Left long member of a spraying drone's frame; 2,000 a year. Datum: its middle, u to the tail, y outward, w up. Corner sleeves take a 30 x 65 mm outline from |u| 250 to 375.

At both ends (at the nose, u and w change sign):
- M8 bolts across at (u, w) 268.3, 9.5; 279.7, −22.5; 356.8, 23.2
- upright M5 bolts at u 259 and 342, y −8
- 25 mm cable ways: outer wall 307.9, 5.7; inner wall 354, −3
- arm clip outside: M4 at u 110 ± 22, w ± 24

Once:
- battery guide inside: four M4, 32 x 30 mm, about 210, 0.2, turned 12.7° up to the tail
- weighing module on top: M4 at u 85 ± 19
- antenna below: M5 at u −238
- lead ways, y 8: 6 mm right through at u 85, 6 mm below at −222
- lead way below, y 0: 10 mm at u 150

Bending reaches 400 N m. Wet, outdoors.

The outline is given, so the wall and the material are what I choose. A closed box resists both bending and the twist from the arms, and 6061-T6 box can be bought, sawn and drilled in a jig without a tool of its own.

With a 2 mm wall the plain section has a modulus of 5,990 mm³. The weakest open section is at the 10 mm lead way in the bottom, with about 5,060 mm³: 400,000 / 5,060 = 79 MPa, well below the alloy's yield of about 240 MPa.

The rail is 744 mm long, so each end stops 3 mm inside its corner. The cross and upright bolts pass through clearance holes of 9 and 5.5 mm in both walls. Everything else screws into threads tapped in a single wall. In 2 mm an M4 thread has just under three turns, which is enough for clips and guides spread over four screws, but they must be tightened with care. Anodising protects the rail from spray.

The part in CadQuery (millimetres):

```python
"""Left rail, about its middle: x is the brief's u and z its w, but y runs inward here, so the outer wall is at y = -15."""

import cadquery as cq

SIDES = (1, -1)
CLEAR = {3: 3.4, 4: 4.5, 5: 5.5, 6: 6.6, 8: 9}
FRAME_HEIGHT, FRAME_RAKE = 522, 12.7
FRAME = cq.Location(cq.Vector(0, 0, FRAME_HEIGHT), cq.Vector(0, 1, 0), FRAME_RAKE)
BOX_W, BOX_H, BOX_WALL = 30, 65, 2
RAIL_Y = 185
RAIL_END = 372
BOX_TOP = BOX_H / 2
RAIL_BOLTS = [(259, 177), (342, 177)]
RAIL_HOLE = 25
BAY_HOLE_UW = (354, -3)
TANK_LEAD_U = 150
TANK_LEAD_HOLE = 10
PIN_AT = (306, 248, 5)
ARM_RAKE = 7
HINGE = cq.Location(cq.Vector(*PIN_AT), cq.Vector(0, 1, 0), -FRAME_RAKE - ARM_RAKE)
FORK_BOLTS = [(-34, 17), (-34, -17), (54, 0)]
CLIP_U = 110
CLIP_SCREWS = [(a * 22, b * 24) for a in SIDES for b in SIDES]


def spot(place, x=0, y=0, z=0):
    return (place * cq.Location(cq.Vector(x, y, z))).toTuple()[0]


FORK_BOLTS_UW = [spot(HINGE, x, 0, z)[::2] for x, z in FORK_BOLTS]
CABLE_UW = spot(HINGE, 2, 0, 0)[::2]
GUIDE_X, GUIDE_Z, GUIDE_SCREWS = 205, 476, [(a * 16, b * 15) for a in SIDES for b in SIDES]
GUIDE_SCREWS_UW = [spot(FRAME.inverse, GUIDE_X + x, 0, GUIDE_Z + z)[::2] for x, z in GUIDE_SCREWS]
CELL_U, CELL_SCREWS = 85, (-19, 19)
WHIP_U = -238
CELL_LEAD_U = -222
CELL_LEAD_Y = 8


def both_ends(points):
    """The points, and the same turned half round the rail's middle."""
    return [(end * u, end * w) for end in SIDES for u, w in points]


def make_left_rail():
    half, through_wall = BOX_W / 2, BOX_WALL + 1
    outer = cq.Workplane("XZ", origin=(0, -half, 0))
    inner = cq.Workplane("XZ", origin=(0, half, 0))
    top = cq.Workplane("XY", origin=(0, 0, BOX_TOP))
    bottom = cq.Workplane("XY", origin=(0, 0, -BOX_TOP))

    rail = (
        cq.Workplane("XY")
        .box(2 * RAIL_END, BOX_W, BOX_H)
        .edges("|X")
        .fillet(1)
        .cut(cq.Workplane("XY").box(2 * RAIL_END, BOX_W - 2 * BOX_WALL, BOX_H - 2 * BOX_WALL))
    )

    # outer wall: fork bolts right through, cable holes and clip screws
    rail = (
        rail.copyWorkplane(outer)
        .pushPoints(both_ends(FORK_BOLTS_UW))
        .circle(CLEAR[8] / 2)
        .cutBlind(-BOX_W)
        .copyWorkplane(outer)
        .pushPoints(both_ends([CABLE_UW]))
        .circle(RAIL_HOLE / 2)
        .cutBlind(-through_wall)
        .copyWorkplane(outer)
        .pushPoints([(end * CLIP_U + u, w) for end in SIDES for u, w in CLIP_SCREWS])
        .circle(4 / 2)
        .cutBlind(-through_wall)
    )

    # inner wall: bay holes and guide screws
    rail = (
        rail.copyWorkplane(inner)
        .pushPoints(both_ends([BAY_HOLE_UW]))
        .circle(RAIL_HOLE / 2)
        .cutBlind(through_wall)
        .copyWorkplane(inner)
        .pushPoints(GUIDE_SCREWS_UW)
        .circle(4 / 2)
        .cutBlind(through_wall)
    )

    # top: rail bolts and cell lead right through, cell screws
    rail = (
        rail.copyWorkplane(top)
        .pushPoints([(end * u, RAIL_Y - y) for end in SIDES for u, y in RAIL_BOLTS])
        .circle(CLEAR[5] / 2)
        .cutBlind(-BOX_H)
        .copyWorkplane(top)
        .pushPoints([(CELL_U, -CELL_LEAD_Y)])
        .circle(6 / 2)
        .cutBlind(-BOX_H)
        .copyWorkplane(top)
        .pushPoints([(CELL_U + u, 0) for u in CELL_SCREWS])
        .circle(4 / 2)
        .cutBlind(-through_wall)
    )

    # bottom: whip screw, cell lead and tank lead
    for u, y, d in [(WHIP_U, 0, 5), (CELL_LEAD_U, -CELL_LEAD_Y, 6), (TANK_LEAD_U, 0, TANK_LEAD_HOLE)]:
        rail = rail.copyWorkplane(bottom).pushPoints([(u, y)]).circle(d / 2).cutBlind(through_wall)
    return rail


result = make_left_rail()
```
